- One of a pair that guides the knee of a hammer's tilt linkage, on either side of the arm.
- Datum: the guide pin's axis; the link's line runs to the knee pin, 420 mm away.
- Guide pin 70 mm, knee pin 80 mm. Both are fixed in the link and turn in other parts.
- At one end, each pin carries a locking plate that lies on that link's outer face. Its M16 bolt sits 105 mm from the pin, toward the other pin.
- Load: the tilt cylinder pushes with up to 317 kN. At the end of the travel 70% of that pulls on the pair, 111 kN on each link. In the other direction each is pressed with up to 83 kN.
- Outdoors, shocks from a rock hammer.
- 80 a year.

A flat bar with two eyes does this job, cut by laser from 30 mm S355, with both pin holes bored afterwards. Nothing is welded to it, so it stays flat.

The eyes set the strength. Round the 70 mm pin the radius is 62 mm, which leaves 54 x 30 = 1,620 mm²: 111 kN gives 69 MPa. Round the 80 mm pin the radius is 70 mm, for 62 MPa. The bar between is 72 mm wide. Its M16 threads leave 56 x 30 mm, or 66 MPa, so no place is much weaker than another. The low level suits a part that takes hammer shocks.

Fillets of 72 mm lead from bar to eye, because a sharp corner there would start cracks. The 30 mm thickness also gives the locking bolts almost one and a half diameters of thread, and the 70 mm pin a bearing pressure of 53 MPa.

The part in FreeCAD (millimetres):

```python
"""Side link."""

import math

import FreeCAD as App
import Part
from FreeCAD import Vector

SIDE_LINK = 420
LINK_T = 30
LINK_EYES_R = (62, 70)
LINK_W = 72
BIG_PIN = 80
SMALL_PIN = 70
FLAG_REACH = 105


def through(shape, points, diameter):
    holes = [Part.makeCylinder(diameter / 2, LINK_T + 2, Vector(x, y, -1)) for x, y in points]
    return shape.cut(holes)


def dog_bone(length, radii):
    ends = []
    bar_ends = []
    for x, radius, inward in zip((0, length), radii, (1, -1)):
        eye = Vector(x, 0, 0)
        # the neck fillets, of radius LINK_W, touch both the eye and the bar
        rise = LINK_W / 2 + LINK_W
        run = math.sqrt((radius + LINK_W) ** 2 - rise ** 2)
        necks = []
        for side in (inward, -inward):
            centre = Vector(x + inward * run, side * rise, 0)
            to_eye = (eye - centre).normalize()
            to_bar = Vector(0, -side, 0)
            middle = (to_eye + to_bar).normalize()
            necks.append([centre + d * LINK_W for d in (to_bar, middle, to_eye)])
        (bar_1, mid_1, eye_1), (bar_2, mid_2, eye_2) = necks
        ends.append([
            Part.Arc(bar_1, mid_1, eye_1).toShape(),
            Part.Arc(eye_1, Vector(x - inward * radius, 0, 0), eye_2).toShape(),
            Part.Arc(eye_2, mid_2, bar_2).toShape(),
        ])
        bar_ends += [bar_1, bar_2]
    bottom = Part.LineSegment(bar_ends[1], bar_ends[2]).toShape()
    top = Part.LineSegment(bar_ends[3], bar_ends[0]).toShape()
    return Part.Face(Part.Wire(ends[0] + [bottom] + ends[1] + [top]))


link = dog_bone(SIDE_LINK, LINK_EYES_R).extrude(Vector(0, 0, LINK_T))
link = through(link, [(0, 0)], SMALL_PIN)
link = through(link, [(SIDE_LINK, 0)], BIG_PIN)
link = through(link, [(FLAG_REACH, 0), (SIDE_LINK - FLAG_REACH, 0)], 16)

result = link
Part.show(result)
```
